Tail crossmember of a spraying quadcopter; it also houses the power board. Datum: under the floor, middle of the battery-side wall; −y points aft, z up.

- Side beams: inner faces x = ±104, running toward +y; M5 screws at y = 11 and 33, z = 18.5 and 55.5; 19.5 mm cable holes at x = ±114, z = 37.
- Arm roots: centres (±105, −66, 38), facing 37° aft of ±x and 1.5° up; four M5 each, at (20, ±15) and (−26.5, ±18) in the face, raised 10.5° toward the battery; 20 mm cable hole.
- Each arm: 150 N upward, 505 mm out.
- Skid legs: upright 18 mm tubes at (±129, −32), from below, M4 cross bolts at z = −15; 365 N each on landing.
- Board: M3 holes 90 × 46 mm about (0, −58), z = 12.
- Battery socket: M4 at x = ±30, z = 42; 12 mm lead holes at x = ±9.
- Hose fitting through the floor: 12.5 mm hole at (0, −19).
- Cover screws: M3 at (±30, −92.5), (±86, −5.5), z = 76; from aft at x = ±30, z = 62.
- Chemical mist, rinsing; 4,000 a year.

Arms, beams, legs and electronics meet here at odd angles. One die-cast A380 tub joins them without brackets, and 4,000 a year carries the die. Screw and leg holes are drilled afterwards, and paint resists the chemicals.

Each arm loads its face with 150 × 0.505 = 76 N·m. Shared over four screws about the flange's upper edge, the worst pulls about 840 N, so the arm walls are 10 mm thick at the floor, still 7.5 mm at the highest screws, and tapped right through. Most other walls are 4.6 mm at the floor, and the floor is 3 mm. Most outer faces have 1° of draft.

Two ears, 8.5 mm thick at the foot and 7.4 mm at the top, reach 42 mm along the beams and take both screw columns. Cast upright, their faces toward the beams would drag in the die over 63 mm of height; with draft alone they would lean 1.1 mm, and the beams wouldn't lie flat. So the casting has 1° of draft and 0.5 mm of stock there, and stands 1.6 mm proud at the foot and 0.5 mm at the top. This is milled off upright at x = ±104, before the holes are drilled. The program draws the ears as milled, and the casting when `cast` is True. The leg sockets hang 30 mm under the floor, with gussets toward the middle, because landing loads bend them.

A 23 mm high wall stands between the hose fitting and the board, and two 4 mm drains lie on the fitting's side, so a leaking joint doesn't splash straight at the middle of the board and its water can run out. The wall is 68 mm wide and the board 100 mm, so spray can still pass the wall's ends or its top, and the board must be varnished.

The part in build123d (millimetres):

```python
"""Rear frame."""

from math import radians, tan
from build123d import *

SIDES = (-1, 1)
DRAFT = 1
CLEAR = {3: 3.4, 4: 4.5, 5: 5.5}  # ISO 273 clearance holes
FRAME_Z = 348
FRAME_HALF, FRAME_LONG, FRAME_HIGH = 128, 98, 76
FRAME_FLOOR, FRAME_WALL, ARM_WALL = 3, 4.6, 10  # walls at the floor
ROOT_AT = (105, -66, 38)
EAR_LONG, EAR_THICK, EAR_HIGH, EAR_PAD = 42, 8.5, 63, 1.6
EAR_SCREWS = (11, 33)
SOCKETS = {False: (125, -61), True: (129, -32)}  # leg sockets, front and rear
SOCKET_WIDE, SOCKET_DEEP, SOCKET_BOLT = 26, 30, 15
POST_D = 7
CANOPY_POSTS = [(s * x, y) for x, y in ((30, -92.5), (86, -5.5)) for s in SIDES]
CHIN_SCREW_Z = 62
BAY_BOARD_AT = (0, -58, 12)
BAY_BOARD_HOLES = (90, 46)
BRACKET_SCREWS = [(s * 20, -54) for s in SIDES]
TEE_AT, TEE_HOLE = (0, -19), 12.5
SPLASH_Y, SPLASH_HALF, SPLASH_HIGH = -28.2, 34, 26  # the wall between the hose joints and the board
GROMMET_AT = (-67, -72)
GROMMET_HOLE = 16
PLUG_Z, PLUG_SCREW_X, PLUG_LEAD_X, PLUG_LEAD_HOLE = 42, 30, 9, 12  # battery socket
LOOM_HOLE = 20
BEAM_HOLE = 19.5
DRAIN_D = 4
BAY_DRAIN = (28, -12)
BEAM_X, BEAM_Z = 114, 385
BEAM_WIDE = 20
BEAM_ROW = 18.5
SKID_D = 18
ARM_SWEEP = 37
DIHEDRAL = {False: 3, True: 1.5}  # front, rear
HINGE_LEAN = {False: 11, True: -10.5}  # folded front arms pass under the rear ones
ROOT_SCREWS = [(y, s * z) for y, z in ((20, 15), (-26.5, 18)) for s in SIDES]
STOCK = 0.5  # left on castings where they are machined


def slope(angle):
    return tan(radians(angle))


def outline(corners, plane=Plane.XY):
    """A polygon on a plane; a third number rounds that corner."""
    with BuildSketch() as flat:
        turn = sum(a[0] * b[1] - b[0] * a[1] for a, b in zip(corners, [*corners[1:], corners[0]]))
        Polygon(*[c[:2] for c in (corners if turn > 0 else corners[::-1])], align=None)
        for x, y, radius in (c for c in corners if len(c) == 3):
            fillet(flat.vertices().sort_by_distance((x, y, 0))[0], radius)
    return plane * flat.sketch


def panel(x0, x1, y0, y1, radius=0, plane=Plane.XY):
    """A rectangle between limits, with round corners."""
    return outline([(x, y, radius) if radius else (x, y) for x, y in ((x0, y0), (x1, y0), (x1, y1), (x0, y1))], plane)


def level(z):
    return Plane.XY.offset(z)


def boss(d, start, long, way=(0, 0, 1), draft=0, mode=Mode.ADD):
    """A round boss, d across at its start, that narrows by its draft; a negative length runs against the way."""
    plane = Plane(start, z_dir=Vector(way) * long)
    end = d / 2 - abs(long) * slope(draft)
    add(Solid.make_cone(d / 2, end, abs(long), plane) if draft else Solid.make_cylinder(d / 2, abs(long), plane), mode=mode)


def bore(d, start, long, way=(0, 0, 1), draft=0):
    boss(d, start, long, way, draft, Mode.SUBTRACT)


ALONG_Y = (0, 1, 0)


def arm_place(side, rear, lean=0):
    """An arm's origin on its frame, leaning about the tube toward the side to which it folds."""
    return Pos(side * ROOT_AT[0], *ROOT_AT[1:]) * Rot(Z=side * (90 - ARM_SWEEP) - 90) * Rot(Y=-DIHEDRAL[rear]) * Rot(X=-side * lean)


def hinge_place(side, rear):
    """The same hinge serves both sides: on one it lies upside down."""
    return arm_place(side, rear, HINGE_LEAN[rear]) * Rot(X=90 - 90 * side)


def spot(place, *point):
    return (place * Pos(*point)).position


def heading(place, *way):
    return spot(place, *way) - place.position


def grid(spans):
    return [(a * spans[0] / 2, b * spans[1] / 2) for a in SIDES for b in SIDES]


def frame_holes(rear):
    """What is drilled in a frame: start, way, diameter, depth, tapped."""
    holes = [((x, y, FRAME_HIGH), (0, 0, -1), 3, 11.5, True) for x, y in CANOPY_POSTS]
    holes += [(Vector(BAY_BOARD_AT) + (x, y, 0), (0, 0, -1), 3, 9, True) for x, y in grid(BAY_BOARD_HOLES)]
    for s in SIDES:
        hinge, (x, y) = hinge_place(s, rear), SOCKETS[rear]
        inward = heading(hinge, -1, 0, 0)
        holes += [(spot(hinge, 0, *at), inward, 5, ARM_WALL + 2, True) for at in ROOT_SCREWS]
        holes += [((s * (BEAM_X - BEAM_WIDE / 2), along, BEAM_Z - FRAME_Z + row * BEAM_ROW), (-s, 0, 0), 5, EAR_THICK + 3, True) for along in EAR_SCREWS for row in SIDES]
        holes += [(hinge.position, inward, LOOM_HOLE, ARM_WALL + 1, False),
                  ((s * BEAM_X, 0, BEAM_Z - FRAME_Z), (0, -1, 0), BEAM_HOLE, FRAME_WALL + EAR_PAD + 1, False),
                  ((s * x, y - SOCKET_WIDE / 2, -SOCKET_BOLT), ALONG_Y, CLEAR[4], SOCKET_WIDE + 1, False),
                  ((s * x, y, -SOCKET_DEEP), (0, 0, 1), SKID_D + 0.25, SOCKET_DEEP - 4, False),
                  ((s * CANOPY_POSTS[1][0], CHIN_SCREW_Z * slope(DRAFT) - FRAME_LONG - 0.1, CHIN_SCREW_Z), ALONG_Y, 3, 11, True)]
        if rear:
            holes += [((s * PLUG_SCREW_X, 0, PLUG_Z), (0, -1, 0), 4, 12, True), ((s * PLUG_LEAD_X, 0, PLUG_Z), (0, -1, 0), PLUG_LEAD_HOLE, FRAME_WALL + 1, False)]
    return holes + [((x, y, 0), (0, 0, 1), 4, 10, True) for x, y in BRACKET_SCREWS if not rear]


cast = False
rear = True
cast = cast

with BuildPart() as room:
    wide, post = FRAME_HALF - FRAME_WALL, CANOPY_POSTS[3][0]
    side = [(wide, FRAME_WALL - FRAME_LONG), (wide, -FRAME_WALL - EAR_PAD), (post + 1, -FRAME_WALL - EAR_PAD), (post - 12, -FRAME_WALL)]
    extrude(outline([(s * x, y) for s in SIDES for x, y in side[::s]], level(FRAME_FLOOR)), FRAME_HIGH, taper=-DRAFT)
    for s in SIDES:
        face = arm_place(s, rear) * Pos(-ARM_WALL, 0, -ROOT_AT[2]) * Rot(Y=DIHEDRAL[rear] + DRAFT)
        split(bisect_by=Plane(face.position, z_dir=heading(face, 1, 0, 0)), keep=Keep.BOTTOM)
    fillet(room.edges().filter_by(lambda e: e.center().Z < FRAME_HIGH), 1.5)
with BuildPart() as part:
    extrude(panel(-FRAME_HALF, FRAME_HALF, -FRAME_LONG, 0, 3), FRAME_HIGH, taper=DRAFT)
    for s in SIDES:
        split(bisect_by=Plane(arm_place(s, rear).position, z_dir=heading(arm_place(s, rear), 1, 0, 0)), keep=Keep.BOTTOM)
    for s in SIDES:
        (x, y), half, seat = SOCKETS[rear], SOCKET_WIDE / 2, BEAM_X - BEAM_WIDE / 2
        extrude(outline([(s * (x + half), y - half, 8), (s * (x + half), y + half, 8), (s * (x - 10), y + half + 16), (s * (x - 45), y - half - 3)]), FRAME_FLOOR + 1, taper=2)
        extrude(panel(s * x - half, s * x + half, y - half, y + half, 9), -SOCKET_DEEP, taper=DRAFT)
        extrude(outline([(s * (x - 11), 0), (s * (x - 11), -22), (s * (x - 48), 0)], Plane.XZ.offset(-y)), 2, both=True)
        for t in SIDES:  # the gusset's draft
            extrude(outline([(y + t * 2, 0), (y + t * 1.2, -23), (y + t * 3, -23)], Plane.YZ.offset(s * (x - half + 0.2))), -s * 40, mode=Mode.SUBTRACT)
        lean = EAR_HIGH * slope(DRAFT)
        foot, top = seat + (STOCK + lean) * cast, seat + STOCK * cast  # the casting's draft and stock are milled off, upright, to the beam's seat
        loft([panel(s * (seat - EAR_THICK), s * foot, -3, EAR_LONG), panel(s * (seat - EAR_THICK + lean), s * top, -3, EAR_LONG - lean, 0, level(EAR_HIGH))], ruled=True)
    add(room.part, mode=Mode.SUBTRACT)
    for x, y in CANOPY_POSTS:
        boss(POST_D + 0.5, (x, y, FRAME_HIGH), 1 - FRAME_HIGH, draft=-0.8)
        bore(5.5, (x, y, 0), 20, draft=2)
    for x, y in grid(BAY_BOARD_HOLES):
        boss(POST_D, Vector(BAY_BOARD_AT) + (x, y, 0), 1 - BAY_BOARD_AT[2], draft=-3)
    extrude(panel(-SPLASH_HALF, SPLASH_HALF, SPLASH_Y - 0.9, SPLASH_Y + 0.9, 0.8, level(SPLASH_HIGH)), 1 - SPLASH_HIGH, taper=-DRAFT)
    if rear:
        for s in SIDES:
            extrude(panel(s * PLUG_SCREW_X - 3.6, s * PLUG_SCREW_X + 3.6, -9.5, -2, 1.5, level(PLUG_Z + 6)), -PLUG_Z - 5, taper=-DRAFT)
    else:
        for x, y in BRACKET_SCREWS:
            boss(9, (x, y, 1), 6, draft=3)
        bore(GROMMET_HOLE, (*GROMMET_AT, 0), FRAME_FLOOR, draft=-2)
    bore(TEE_HOLE, (*TEE_AT, 0), FRAME_FLOOR, draft=-2)
    for s in SIDES:
        bore(DRAIN_D, (s * BAY_DRAIN[0], BAY_DRAIN[1], 0), FRAME_FLOOR, draft=-2)
        bore(SKID_D - 2 * STOCK, (s * SOCKETS[rear][0], SOCKETS[rear][1], -SOCKET_DEEP), SOCKET_DEEP + 2, draft=2)
    if not cast:
        for start, way, d, deep, _ in frame_holes(rear):
            bore(d, start, deep, way)
            if d == SKID_D + 0.25:
                bore(d, Vector(start) + Vector(way) * deep, 2, way, 59)

result = part.part
```
